Job: hold a drone's battery under its belly so that crews can swap it quickly and slide it fore and aft for balance.

- Pack: 42 mm wide, 160 long, 47 high, 0.68 kg, with a soft pad 2 mm thick above it. Loads reach 4 g.
- Two woven straps, 16 mm wide and 1 mm thick, go round the pack and over this piece. They carry the load and are pulled tight by hand.
- The piece hangs from the drone's floor on four M3 screws, driven from below at x = ±13, y = ±65 from its centre. Spacers keep it 2 mm clear of the floor.
- Two floor screws with heads 6.8 mm across, at x = ±23, y = 41, must come out with this piece in place.
- No screw may touch the pack.
- As light as is sensible; 60 a year.

The straps decide this piece. They bear on its long edges at every pull, and a sharp aluminium edge would cut the webbing. I round the upper outer edge to 1.5 mm. The 2 mm gap above passes a 1 mm strap freely, so the straps can follow the pack.

The floor screws' heads begin 19.6 mm from the centreline. At 38 mm wide, the plate stops at 19 mm and leaves them free. It is 140 mm long, which puts its ends 5 mm beyond the fixing screws.

I rout it from 3 mm 7075-T6. The pack's own load is only 0.68 × 9.81 × 4 = 27 N, but a hand pulls the straps tighter than that, and I allow 100 N in each. Where a strap turns over the edge, it presses the side strip inward with 100 N and down with 100 N. Three windows of 22 x 34 mm can still come out, with 7 mm bars between them. The side strips stay 8 mm wide under the straps. The pack backs the plate through the pad, so I reckon each strip as a beam across its 34 mm window: 100 × 34 / 4 = 850 N mm each way. That gives 850 / 32 = 27 MPa inward and 850 / 12 = 71 MPa downward, 98 MPa together, and 7075-T6 yields near 500 MPa. The four screws are countersunk from below, so their heads lie flush and the pad alone meets the pack.

CAD program (CadQuery, mm):

```python
"""Battery plate."""

import cadquery as cq

M3_CLEAR = 3.4
M3_SINK = 6.8
FLOOR_T = 3
TRAY_L = 140
TRAY_W, TRAY_EDGE_R = 38, 1.5  # the floor's screws come out past it, and the straps turn over its rounded edges
TRAY_HOLES = [(x, y) for y in (-65, 65) for x in (-13, 13)]

windows = (
    cq.Workplane("XY")
    .rarray(1, 41, 1, 3)
    .rect(22, 34)
    .extrude(FLOOR_T)
    .edges("|Z")
    .fillet(5)
)

plate = (
    cq.Workplane("XY")
    .rect(TRAY_W, TRAY_L)
    .extrude(FLOOR_T)
    .edges("|Z")
    .fillet(4)
    .faces(">Z")
    .edges()
    .fillet(TRAY_EDGE_R)
    .cut(windows)
    .faces("<Z")
    .workplane(origin=(0, 0, 0))
    .pushPoints(TRAY_HOLES)
    .cskHole(M3_CLEAR, M3_SINK, 90)
)

result = plate
```
